- Swings one jaw of a small gripper through 58°. Datum: its fixed pivot, a 4 mm steel pin, with y toward the fingertips when shut.
- The jaw hangs on a second 4 mm pin at x = 2, y = 54, between two cheeks 8.4 mm apart.
- A gear wheel, 5 mm thick with a bore of its own, turns on the fixed pin and lies against one face. Two M3 screws come through it, 7.5 and 16 mm from the pivot, on a ray 61.3° from x.
- A parallel link, 10 mm wide, runs beside it from (−14, 24) to (−12, 78) and keeps the jaw upright. The two must not touch.
- The part is loaded most when shut. The jaw then presses with up to 28 N, 124 mm beyond the jaw pin. As the links' lines lie 14.9 mm apart, that puts 28 x 124 / 14.9 = 233 N along the line between the two pins.
- The opposite jaw needs its mirror image.
- Coffee grounds and splashes. 200 a year.

The outline is flat, so the piece is cut by laser from 8 mm 6061 plate. That thickness leaves 0.2 mm on either side between the cheeks.

From a round eye of 16 mm at the pivot, a 10 mm wide arm runs out along the screws' ray to an elbow at (29, 53), and back over a crest to the jaw pin. It keeps well clear of the parallel link.

The bend has its price. The 233 N along the pins' line pass the elbow 27 mm off its middle: 233 x 27 / 133 mm³ = 47 MPa. The inner corner sees more, but 6061-T6 yields at about 240 MPa.

Both pin holes are reamed to 4.03 mm in a jig, because their distance sets how parallel the jaw stays. On 8 mm of pin the pressure is 7 MPa, low enough to run without bushes.

The M3 holes are tapped right through. Turned over, the same piece takes its wheel on the other face and serves the opposite jaw. Black paint keeps off the holes.

CAD program (CadQuery, mm):

```python
"""Knuckle."""

import math
import cadquery as cq

LINK_T = 8
PIN = 4
SWING = (2, 54)
KNUCKLE_ELBOW, KNUCKLE_CREST, KNUCKLE_SCREWS = (29, 53), (9, 62), (7.5, 16)


def slot_between(a, b, width):
    dx, dy = b[0] - a[0], b[1] - a[1]
    return (
        cq.Workplane("XY")
        .center((a[0] + b[0]) / 2, (a[1] + b[1]) / 2)
        .slot2D(math.hypot(dx, dy) + width, width, math.degrees(math.atan2(dy, dx)))
        .extrude(LINK_T)
    )


knuckle = cq.Workplane("XY").circle(8).extrude(LINK_T)
for a, b in (((0, 0), KNUCKLE_ELBOW), (KNUCKLE_ELBOW, KNUCKLE_CREST), (KNUCKLE_CREST, SWING)):
    knuckle = knuckle.union(slot_between(a, b, 10))

reach = math.hypot(*KNUCKLE_ELBOW)
along = (KNUCKLE_ELBOW[0] / reach, KNUCKLE_ELBOW[1] / reach)
knuckle = (
    knuckle.faces(">Z")
    .workplane(origin=(0, 0, LINK_T))
    .pushPoints([(0, 0), SWING])
    .hole(PIN + 0.03)
    .faces(">Z")
    .workplane(origin=(0, 0, LINK_T))
    .pushPoints([(along[0] * r, along[1] * r) for r in KNUCKLE_SCREWS])
    .hole(3)
)

result = knuckle
```
